- Job: inboard support of a scissor lift's front pivot pin, in the lift's welded base.
- Measured from the front face of the base's front wall and the deck top, the pin's centre is 28 mm back and 164 mm up. The pin is 30 mm in diameter.
- The front wall is 12 mm thick. A notch in its top edge, with its floor 119 mm above the deck, lets this part come forward to the wall's face.
- The arm turns 2.5 mm away on the outboard side. Inboard is free.
- A 4 mm keeper bar in the pin's groove stops it sliding. The groove runs all round, so the pin can still turn. Its two M6 screws are 21 mm behind the pin, 18 mm above and below it.
- The jack drags the pin rearward with up to 9 kN. Assume this part takes it all.
- Twelve a year.

A rearward pull of 9 kN, 164 mm above the deck, wants to fold the support backwards, so it needs a long foot behind the pin. I cut it from 15 mm S235 by laser: 62 mm deep round the pin, then sloping out to a toe 140 mm back on the deck.

The upper part steps forward over the notch's floor to the wall's front face, and below that the plate butts against the wall's back. The narrowest section below the pin is just under that step, 53 mm deep. Without help from the wall's weld it bends at 9000 x 45 / 7020 = 58 MPa. At the deck the section is 128 mm and the stress falls to 36 MPa.

The pin bears on the bore at 9000 / (30 x 15) = 20 MPa. I ream the bore after welding, in line with its mate, because weld pull would otherwise cock the pin. The two keeper holes are tapped straight into the plate.

CAD program (CadQuery, mm):

```python
"""Pivot gusset, drawn flat: x runs back from the wall's front face, y up from the floor, with the deck top at y = 196."""

import cadquery as cq

SIDES = (-1, 1)  # below and above the pin
DECK_Z = 176
DECK_T = 20
DECK_TOP = DECK_Z + DECK_T
FRONT_T, FRONT_NOTCH_Z = 12, 315
LUG_T = 15
ARM_TIP = 28
PIVOT_X, PIVOT_Z = 28, 360
PIN_D = 30
KEEPER_AT = 21
KEEPER_SCREW = 18

toe = 140
low = DECK_TOP

top, back = PIVOT_Z + ARM_TIP, PIVOT_X + 34
lug = (
    cq.Workplane("XY")
    .polyline([(0, FRONT_NOTCH_Z), (FRONT_T, FRONT_NOTCH_Z), (FRONT_T, low), (toe, low), (back, 320), (back, top), (0, top)])
    .close()
    .extrude(LUG_T)
    .edges(cq.selectors.NearestToPointSelector((0, top, LUG_T / 2)))
    .fillet(ARM_TIP - 2)
)

# The lug's bore, and the keeper's two screws
lug = (
    lug.faces(">Z")
    .workplane(origin=(PIVOT_X, PIVOT_Z, 0))
    .hole(PIN_D)
    .pushPoints([(KEEPER_AT, side * KEEPER_SCREW) for side in SIDES])
    .hole(6)
)

result = lug
```
